The operator of a switch reads its position from a pointer on the shaft. The same piece has to keep a disc, which sits loose on the shaft behind the panel, from sliding forward. Heights are in mm from that disc's front face.

1. The shaft is 13.95 square and ends at 40.2. Its last 18 must stay free for a hand lever.
2. The panel's front face is at 14.2. The shaft passes through a round hole of 25 in it.
3. Three marks on the panel, 90° apart, run from 18.5 to 27.5 out from the shaft's axis. The pointer must reach them without touching the panel.
4. It must come off from the front with a hand tool, because the panel is removed for service.
5. It carries no torque, only knocks and the shock of the switch.
6. Indoors; 1,500 a year.

Since the part is mostly round, it is turned from aluminium 6061 bar. The head's outline is then milled, since the nose stands out beyond its round rim, and the 14 mm square broached through.

A 24 mm hub reaches back through the 25 mm panel hole and stands on the disc, which therefore cannot come forward. In front of the panel the piece widens to a 35 mm head, 7.5 mm thick. Its underside is 0.5 mm clear of the panel and its top is at 22.2 mm, so 18 mm of the square stays free.

The head draws out to a nose. With its tip rounded to 2 mm it reaches 19.7 mm from the axis, just over the inner ends of the marks, and leaves most of each mark in view.

A radial M4 thread in the head takes a set screw against a flat of the shaft. It lies in front of the panel, so the pointer comes off before the panel does. The top edge has a 0.8 mm bevel.

The part in CadQuery (millimetres):

```python
"""Pointer. Its hub keeps the disc on the square. z runs forward, and the disc's front face is at z = 267.76."""

from math import acos, cos, degrees, radians, sin
import cadquery as cq


def polar(r, angle):
    a = radians(angle)
    return r * cos(a), r * sin(a)


LINK_PLATE = 4.76
SQUARE = 14
POINTER_D, POINTER_NOSE, POINTER_TIP, POINTER_BEVEL = 35, 20, 2, 0.8
POINTER_TOP = 290
POINTER_THICK = 7.5
HUB_R = 12
LOCK_H = 263

hub, flank = LOCK_H + LINK_PLATE, degrees(acos(POINTER_D / 2 / POINTER_NOSE))

plate = (
    cq.Workplane("XY", origin=(0, 0, POINTER_TOP - POINTER_THICK))
    .moveTo(*polar(POINTER_D / 2, 180 - flank))
    .threePointArc((POINTER_D / 2, 0), polar(POINTER_D / 2, 180 + flank))
    .lineTo(-POINTER_NOSE, 0)
    .close()
    .extrude(POINTER_THICK)
    .edges("|Z").edges("<X").fillet(POINTER_TIP)
    .faces(">Z").edges().chamfer(POINTER_BEVEL)
)

boss = cq.Workplane("XY", origin=(0, 0, hub)).circle(HUB_R).extrude(POINTER_TOP - POINTER_THICK - hub)
square = cq.Workplane("XY", origin=(0, 0, hub)).rect(SQUARE, SQUARE).extrude(POINTER_TOP - hub)
bore = cq.Workplane("XZ", origin=(0, 0, POINTER_TOP - POINTER_THICK / 2)).circle(4 / 2).extrude(POINTER_D)

result = plate.union(boss).cut(square).cut(bore)
```
